- Closes the top of a cutting head over its motor driver board, lets the heat out and carries the cable's gland.
- Datum: a point on the centreline of the tray's underside, 80 mm behind the housing's front face; x along the head, front positive.
- Tray: 39 mm wide outside, with M3 nuts in both sides, 10 mm up, at x = -5 and +66.5 mm. Parts of the board lie close behind the rear nuts.
- Leads loop up to 45 mm above datum and rise behind the tray as far back as x = -75 mm.
- The housing's front face is at x = +80 mm; the housing is 42 mm wide.
- An M12 cable gland goes in the rear end.
- A screwdriver must reach a speed trimmer at x = -48, y = 9 mm, and oil a plug at x = 53, y = 0, from above.
- Overall limit: 60 mm high. 800 a year, no press tools.

At 800 a year with no press tools, one laser-cut blank folded on the brake is the sensible way. I use 5052-H32, 1.5 mm thick, because it bends without cracking.

The cover is 160 × 42 × 51 mm, flush with the housing's front and sides. It leaves 4.5 mm over the leads and 3.5 mm behind them. Top and ends are one strip with 15 mm bends, and the sides fold down from the top. Reliefs, 1.5 mm wide, end the side bends. The end walls are 38.5 mm wide, so they slip between the sides with 0.25 mm to spare each way.

Thirteen upright slots in each side, 4 × 30 mm, open about 30 cm² in all. The gland's hole is 12.2 mm, 27 mm up. Two 6 mm holes in the top give access to the trimmer and the oil plug.

Four M3 × 5 screws hold the cover. They are short so that they stay off the board's parts.

CAD program (CadQuery, mm):

```python
"""Cover."""

import cadquery as cq

M3_CLEAR = 3.4
HOUSING_RIGHT_X = 20
HEAD_WIDTH = 42
HOUSING_TOP_Z = 213
SHEET, BEND_R = 1.5, 1.5
OIL_X = -7
COVER_LEFT_X, COVER_H, COVER_R = -140, 51, 15
COVER_L, COVER_MID_X = HOUSING_RIGHT_X - COVER_LEFT_X, (HOUSING_RIGHT_X + COVER_LEFT_X) / 2
VENTS, VENT_PITCH, VENT_W, VENT_L, VENT_H = 13, 10.6, 4, 30, 28
COVER_HOLE_H, COVER_HOLE_DXS = 10, (-66.5, -5, 5, 66.5)
END_W = HEAD_WIDTH - 2 * SHEET - 0.5
TOP_L, TOP_W = COVER_L - 2 * COVER_R, HEAD_WIDTH - 2 * (SHEET + BEND_R)
RELIEF_W, RELIEF_H, EAR_H = 1.5, 47.2, 49.5  # reliefs at the ends of the side bends
GLAND_Z, GLAND_HOLE, ADJUST_HOLE = 240, 12.2, 6
BOARD_X = -70
TRIMMER_AT = (-38, 9)


def cover_side():
    """The flat part of a side of the cover, from the middle of its lower edge."""
    relief_x = (TOP_L - RELIEF_W) / 2
    vent_xs = [(i - (VENTS - 1) / 2) * VENT_PITCH for i in range(VENTS)]
    return (
        cq.Workplane("XZ", origin=(0, SHEET - HEAD_WIDTH / 2, 0))
        .moveTo(0, COVER_H / 2)
        .rect(COVER_L, COVER_H)
        .extrude(SHEET)
        .edges("|Y and >Z")
        .fillet(COVER_R)
        .moveTo(0, EAR_H + COVER_H / 2)
        .rect(COVER_L, COVER_H)
        .cutBlind(SHEET)
        .moveTo(0, COVER_H - SHEET - BEND_R + COVER_H / 2)
        .rect(TOP_L, COVER_H)
        .cutBlind(SHEET)
        .pushPoints([(x, RELIEF_H + COVER_H / 2) for x in (-relief_x, relief_x)])
        .slot2D(COVER_H, RELIEF_W, 90)
        .cutBlind(SHEET)
        .pushPoints([(x, VENT_H) for x in vent_xs])
        .slot2D(VENT_L, VENT_W, 90)
        .cutBlind(SHEET)
        .pushPoints([(dx, COVER_HOLE_H) for dx in COVER_HOLE_DXS])
        .circle(M3_CLEAR / 2)
        .cutBlind(SHEET)
    )


def channel(width, height, radius, length):
    """Sheet bent to a U along Y, with its back up at the top of the cover."""
    outer, inner = (
        cq.Workplane(origin=(0, 0, COVER_H - height))
        .box(width - 2 * inset, length, height - inset, centered=(True, True, False))
        .edges("|Y and >Z")
        .fillet(radius - inset)
        for inset in (0, SHEET)
    )
    return outer.cut(inner)


COVER_TOP_HOLES = [(BOARD_X + TRIMMER_AT[0] - COVER_MID_X, TRIMMER_AT[1]), (OIL_X - COVER_MID_X, 0)]  # over the speed trimmer and the oil plug

# the ends and the top, narrowed between the side bends
cover = channel(COVER_L, COVER_H, COVER_R, END_W).cut(
    cq.Workplane(origin=(0, 0, COVER_H - SHEET))
    .pushPoints([(0, -TOP_W / 2 - SHEET), (0, TOP_W / 2 + SHEET)])
    .box(TOP_L, 2 * SHEET, SHEET, centered=(True, True, False))
)

# the side bends, whose legs run on into the sides
bends = channel(HEAD_WIDTH, 2 * (SHEET + BEND_R), SHEET + BEND_R, TOP_L - 2 * RELIEF_W)
cover = cover.union(bends.rotate((0, 0, 0), (0, 0, 1), 90))

side = cover_side()
cover = cover.union(side).union(side.mirror("XZ"))

gland_hole = (
    cq.Workplane("YZ", origin=(-COVER_L / 2, 0, GLAND_Z - HOUSING_TOP_Z))
    .circle(GLAND_HOLE / 2)
    .extrude(SHEET)
)
top_holes = (
    cq.Workplane(origin=(0, 0, COVER_H))
    .pushPoints(COVER_TOP_HOLES)
    .circle(ADJUST_HOLE / 2)
    .extrude(-SHEET)
)

result = cover.cut(gland_hole).cut(top_holes)
```
